A rib ahead of the aileron in a drone's outer wing, one per wing, 100 a year.

- Datum: leading edge at the wing's root; x outboard, y aft, z up. The rib's outboard face is at x 901.5.
- Inside of the skins, in units of c = 246.6 mm from y 40.0: upper Bézier (0,0) (0,.04) (.06,.1) (.26,.115) (.5,.11) (.7,.066); lower (0,0) (0,−.022) (.06,−.0374) (.22,−.031); both then straight to (1,0).
- Carbon spar tube, 18 mm, at y 110, z 6.
- A web closes the wing ahead of the aileron, its front face at y 231.4.
- A lamp lead runs through at y 82, z 8.
- Air load about 40 N at 3 g.

The rib holds the skins in shape and passes about 40 N to the spar. That is a small load, so weight and gluing decide. Birch plywood, 3 mm thick, is light, bonds well to both skin and carbon, and comes off the laser ready to use.

The outline runs 0.1 mm inside the skins for glue and stops just short of the web, which is glued to its end. The wing tapers so little over 3 mm that a square-cut edge is good enough, and the same flat piece serves either wing.

The spar hole is 18.2 mm. The spar sits low in the section, and about 4 mm of wood remains beneath it.

Two windows lighten the rib and leave a 5 mm rim at the skins. The front one ends at y 92 and passes the lamp lead. The rear one starts at y 130, so the spar keeps solid wood on both sides.

CAD program (CadQuery, mm):

```python
"""Wing rib D."""

import cadquery as cq

GLUE = 0.1
CHORD, TIP_CHORD, TIP_SWEEP = 385, 180, 61
PANEL = 1404
SKIN = 0.8
LAND = 6
UPPER = ((0, 0), (0, 0.04), (0.06, 0.1), (0.26, 0.115), (0.5, 0.11), (0.7, 0.066))  # nose curve; straight from there on
LOWER = ((0, 0), (0, 0.022), (0.06, 0.0374), (0.22, 0.031))
RIB = 3
OUTER_SPAR = (110, 6, 18)
OUTER_RIBS = (210, 440, 575, 900, 1120)
AILERON_HINGE = 0.8
WEB = 2


def solve(f, lo, hi):
    """Where f changes sign between lo and hi."""
    for _ in range(40):
        mid = (lo + hi) / 2
        lo, hi = (mid, hi) if (f(mid) > 0) == (f(lo) > 0) else (lo, mid)
    return (lo + hi) / 2


def bezier(shape, t):
    while len(shape) > 1:
        shape = [(a[0] + t * (b[0] - a[0]), a[1] + t * (b[1] - a[1])) for a, b in zip(shape, shape[1:])]
    return cq.Vector(*shape[0])


class Foil:
    """A panel's sections. Offsets count outward from the inside of its skin."""

    def __init__(self, upper, lower, chord, taper=0.0, sweep=0.0):
        self.shape, self.root, self.taper, self.sweep = {1: upper, -1: lower}, chord, taper, sweep

    def chord(self, x):
        return self.root - self.taper * x

    def nose(self, x):
        return self.sweep * x

    def at(self, x, fraction):
        return self.nose(x) + fraction * self.chord(x)

    def height(self, x, y, side):
        shape, c = self.shape[side], self.chord(x) - SKIN - LAND
        s = (y - self.nose(x) - SKIN) / c
        if s >= shape[-1][0]:
            return side * c * shape[-1][1] * (1 - s) / (1 - shape[-1][0])
        return side * c * bezier(shape, solve(lambda t: bezier(shape, t).x - s, 0, 1)).y

    def flank(self, x, side, off, stop):
        """The nose curve's points and end tangents, and the end of the straight behind it."""
        shape, c, y0 = self.shape[side], self.chord(x) - SKIN - LAND, self.nose(x) + SKIN
        rates = [(b[0] - a[0], b[1] - a[1]) for a, b in zip(shape, shape[1:])]
        points, steps = [], 12
        for k in range(steps + 1):
            p, t = bezier(shape, k / steps) * c, bezier(rates, k / steps).normalized()
            points.append((y0 + p.x - off * t.y, side * (p.y + off * t.x)))
        scale = c * len(rates) / steps
        ends = [(r[0] * scale, side * r[1] * scale) for r in (rates[0], rates[-1])]
        y, z = points[-1]
        return points, ends, (stop, z + (stop - y) * ends[1][1] / ends[1][0])

    def inside(self, x, stop, off=-GLUE):
        upper, upper_ends, a = self.flank(x, 1, off, stop)
        lower, lower_ends, b = self.flank(x, -1, off, stop)
        back = [(-y, -z) for y, z in reversed(lower_ends)]
        return (
            cq.Workplane("YZ")
            .spline(upper, tangents=upper_ends, parameters=list(range(len(upper))), scale=False)
            .lineTo(*a)
            .lineTo(*b)
            .lineTo(*lower[-1])
            .spline(lower[::-1], tangents=back, parameters=list(range(len(lower))), scale=False)
            .close()
        )


OUTER = Foil(UPPER, LOWER, CHORD, (CHORD - TIP_CHORD) / PANEL, TIP_SWEEP / PANEL)


def aileron_hinge(x):
    """The hinge point at x, and the radius of the aileron's nose there."""
    y = OUTER.at(x, AILERON_HINGE)
    top, bottom = OUTER.height(x, y, 1), OUTER.height(x, y, -1)
    return cq.Vector(x, y, (top + bottom) / 2), (top - bottom) / 2 + SKIN - 0.1


def tube_hole(tube, x0, x1, play=2 * GLUE):
    y, z, d = tube
    return cq.Workplane("YZ", origin=(x0, y, z)).circle((d + play) / 2).extrude(x1 - x0)


def rib_window(foil, x, y0, y1, x0, x1, web=6):
    """A lightening hole between y0 and y1 that leaves web above and below."""
    points = [(y, foil.height(x, y, side) - side * web) for y, side in ((y0, -1), (y1, -1), (y1, 1), (y0, 1))]
    low = min(points[2][1] - points[1][1], points[3][1] - points[0][1])
    return (
        cq.Workplane("YZ", origin=(x0, 0, 0))
        .polyline(points)
        .close()
        .extrude(x1 - x0)
        .edges("|X")
        .fillet(min(6, low / 2 - 1))
    )


def web_line(x):
    """The aft face of the web ahead of the aileron."""
    hinge, r = aileron_hinge(x)
    return hinge.y - r - 2


k = 3

t = RIB
x = OUTER_RIBS[k] + t / 2
half = OUTER.inside(x, web_line(x) - WEB - GLUE).extrude(t / 2)

result = (
    half.union(half.mirror("YZ"))
    .cut(tube_hole(OUTER_SPAR, -t, t))
    .cut(rib_window(OUTER, x, 130, OUTER.at(x, 0.7), -t, t, 5))
    .cut(rib_window(OUTER, x, OUTER.at(x, 0.08), 92, -t, t, 5))
)
```
